Closing a 396 x 116 mm window in a robot's base against spray, this panel carries the electrical connections and comes off with its cables on. Positions are in mm from the window's centre, seen from outside. Outside sit a 24 B socket at (-138, 30), with fixings on 130 x 32 and a 111 x 33 body; a 16 B socket at (-6, 30), 103 x 32 and 84 x 33; six M10 push buttons from (70, 30) at 22 pitch, under a guard fixed on 88 x 28 about (125, 30); and a 20 mm cell holder at (0, -38), fixed 16 above and below. Inside, two boards with holes on 158 x 38 centre on (±98, -29), cable-clamp posts stand at (-189, -12), (-72, 3) and (0, -12), and an M6 earth stud at (56, 6). A 2 mm rubber gasket lies behind it. Yearly need: 100.

Nearly everything here is a hole in a flat sheet, so it is laser-cut from S235. Steel also ties the cable screens and the earth stud together electrically.

At 4.76 mm the plate takes M4 threads with almost seven turns, so sockets, guard and cell holder need no nuts behind. Standoffs, clamp posts and earth stud are pressed in, and their holes are reamed to 7.1, 8.7 and 6 mm.

The outline is 440 x 156 mm, which overlaps the window by 22 mm at the ends and 20 mm above and below for the gasket. Eight M6 screws, at most 140 mm apart, squeeze it. The socket windows are 113 x 35 and 86 x 35 mm, 1 mm clear of the bodies all round. The windows' corners have 2 mm radii and the plate's own 10 mm, and the front outline is chamfered 0.5 mm for the hands that lift the panel out.

CAD program (build123d, mm):

```python
"""Connector plate."""

import math
from collections import namedtuple
from build123d import *

EDGE = 0.5  # chamfer on the cut edges that a hand meets
PLATE = 4.76
PITCHES = {4: 0.7, 5: 0.8, 6: 1, 8: 1.25, 10: 1.5, 12: 1.75, 16: 2, 20: 2.5}
TAP_DRILLS = {4: 3.3, 5: 4.2, 6: 5, 8: 6.8, 10: 8.5, 12: 10.2, 16: 14, 20: 17.5}
CLEARANCES = {4: 4.5, 5: 5.5, 6: 6.6, 8: 9, 10: 11, 12: 13.5, 16: 17.5, 20: 22}
COUNTERBORES = {4: 8, 6: 11, 8: 15, 10: 18, 12: 20, 16: 26}
Drilling = namedtuple("Drilling", "at way d depth tap thread flat ream countersink", defaults=(0, 0, False, False, 0))
Rim = namedtuple("Rim", "plane d partly", defaults=(0, False))  # an edge that is broken: the mouth of a recess of diameter d, or else the outline of the face on plane; partly: only towards its +X


def corners(w, h, x=0, y=0):
    return [(x + i * w / 2, y + j * h / 2) for i, j in ((1, 1), (-1, 1), (-1, -1), (1, -1))]


def level(z, x=0, y=0, up=1):
    """A plane square to Z that looks up or down."""
    return Plane((x, y, z), (1, 0, 0), (0, 0, up))


def drilled(plane, points, d, depth, **kind):
    return [Drilling(plane.from_local_coords((x, y, 0)), -plane.z_dir, d, depth, **kind) for x, y in points]


def tapped(plane, points, size, thread, through=False, **kind):
    return drilled(plane, points, TAP_DRILLS[size], thread + (0 if through else math.ceil(3 * PITCHES[size])), tap=size, thread=thread, **kind)


class Bolts(namedtuple("Bolts", "size length grip points")):
    """A pattern of socket cap screws. grip: from under the head to the tapped face."""

    def clear(self, plane, depth, sink=0):
        return drilled(plane, self.points, CLEARANCES[self.size], depth) + (drilled(plane, self.points, COUNTERBORES[self.size], sink, flat=True) if sink else [])

    def tap(self, plane, through=0):
        return tapped(plane, self.points, self.size, through or self.length - self.grip + math.ceil(2 * PITCHES[self.size]), bool(through))

    def at(self, place):
        return [place * Pos(x, y) for x, y in self.points]


PANEL_W = 440
PANEL_H = 156
GASKET_FITTED = 1.6
PANEL_BOLTS = Bolts(6, 20, PLATE + GASKET_FITTED, corners(420, 136) + corners(140, 136))
SOCKETS, BUTTONS = [(-138, 30), (-6, 30)], [(70 + 22 * k, 30) for k in range(6)]
GUARD_AT = (125, 30)
GUARD_T = 15
GUARD_BOLTS = Bolts(4, 20, GUARD_T, corners(88, 28, *GUARD_AT))
SOCKET_PITCHES = (130, 103)
SOCKET_BOLTS = Bolts(4, 10, 5.5, [p for at, pitch in zip(SOCKETS, SOCKET_PITCHES) for p in corners(pitch, 32, *at)])
EARTH_AT = (56, 6)
EARTH_STUD = (6, 16)
POST_D = 8.7
CLAMP_BOLTS = Bolts(6, 20, 12, [(-189, -12), (-72, 3), (0, -12)])
BOARD_W = 170
BOARD_H = 50
BOARD_T = 2.4
BOARDS = [(-98, -29), (98, -29)]
STANDOFF_D = 7.1
BOARD_HOLES = corners(BOARD_W - 12, BOARD_H - 12)
HOLDER_Y = -38
HOLDER_D = 20
HOLDER_BOLTS = Bolts(4, 8, 3, [(0, -16), (0, 16)])
BOARD_BOLTS = Bolts(4, 8, BOARD_T, [(x + u, y + v) for x, y in BOARDS for u, v in BOARD_HOLES])


def outline(points, plane=Plane.XY):
    """A polygon; a third number rounds that corner."""
    spots, edges = [Vector(*p[:2]) for p in points], []
    for k, p in enumerate(points):
        a, b = (spots[k - 1] - spots[k]).normalized(), (spots[(k + 1) % len(spots)] - spots[k]).normalized()
        r, half = p[2] if len(p) > 2 else 0, math.radians(a.get_angle(b)) / 2
        edges.append([spots[k] + a * (r / math.tan(half)), spots[k] + (a + b).normalized() * (r / math.sin(half) - r), spots[k] + b * (r / math.tan(half)), r])
    lines = [e for now, then in zip(edges, edges[1:] + edges[:1]) for e in ([Edge.make_three_point_arc(*now[:3])] if now[3] else []) + [Edge.make_line(now[2], then[0])]]
    return plane * Face(Wire(lines))


def rounded(points, r):
    return [(*p[:2], r) for p in points]


def prism(points, plane, start, end, mode=Mode.ADD, taper=0):
    face = outline(points, plane.offset(start))
    extrude(face, abs(end - start), dir=plane.z_dir * math.copysign(1, end - start), taper=taper, mode=mode)


def drill(holes):
    """Holes, with threads at their major diameter."""
    cutters = []
    for h in holes:
        plane = Plane(h.at - h.way * 0.5, z_dir=h.way)
        cutters += [Solid.make_cylinder(d / 2, depth + 0.5, plane) for d, depth in ((h.d, h.depth * (h.depth > h.thread)), (h.tap, h.thread)) if d and depth]
        if h.countersink:
            cutters.append(Solid.make_cone(h.countersink / 2 + 0.5, h.d / 2, (h.countersink - h.d) / 2 + 0.5, plane))
    add(cutters, mode=Mode.SUBTRACT)


def rim_wire(piece, rim):
    flats = [face for face in piece.faces().filter_by(GeomType.PLANE).filter_by(rim.plane) if abs(rim.plane.to_local_coords(face.center()).Z) < 0.01]
    wires = [wire for face in flats for wire in face.inner_wires() if abs(wire.length - math.pi * rim.d) < 1] if rim.d else [face.outer_wire() for face in flats]
    return min(wires, key=lambda wire: (wire.bounding_box().center() - rim.plane.origin).length)


def on_rim(rim, point):
    return not rim.partly or rim.plane.to_local_coords(point).X > 0


def break_edges(part, rims):
    if rims:
        chamfer([edge for rim in rims for edge in rim_wire(part.part, rim).edges() if on_rim(rim, edge @ 0.5)], EDGE)


PANEL, HOLDER_FACE = rounded(corners(PANEL_W, PANEL_H), 10), level(PLATE, 0, HOLDER_Y)
PANEL_WINDOWS = [rounded(corners(pitch - 17, 35, *at), 2) for at, pitch in zip(SOCKETS, SOCKET_PITCHES)]
PANEL_HOLES = [*PANEL_BOLTS.clear(level(PLATE), PLATE), *drilled(level(PLATE), BUTTONS, 10.2, PLATE), *SOCKET_BOLTS.tap(level(PLATE), PLATE), *GUARD_BOLTS.tap(level(PLATE), PLATE),
               *drilled(HOLDER_FACE, [(0, 0)], HOLDER_D + 0.5, PLATE), *HOLDER_BOLTS.tap(HOLDER_FACE, PLATE),
               *(h for points, d in ((BOARD_BOLTS.points, STANDOFF_D), (CLAMP_BOLTS.points, POST_D), ([EARTH_AT], EARTH_STUD[0])) for h in drilled(level(PLATE), points, d, PLATE, ream=True))]
PANEL_RIMS = [Rim(level(PLATE))]
points = PANEL
thickness = PLATE
holes = PANEL_HOLES
windows = PANEL_WINDOWS
rims = PANEL_RIMS

with BuildPart() as part:
    prism(points, Plane.XY, 0, thickness)
    for window in windows:
        prism(window, Plane.XY, 0, thickness, Mode.SUBTRACT)
    drill(holes)
    break_edges(part, rims)

result = part.part
```
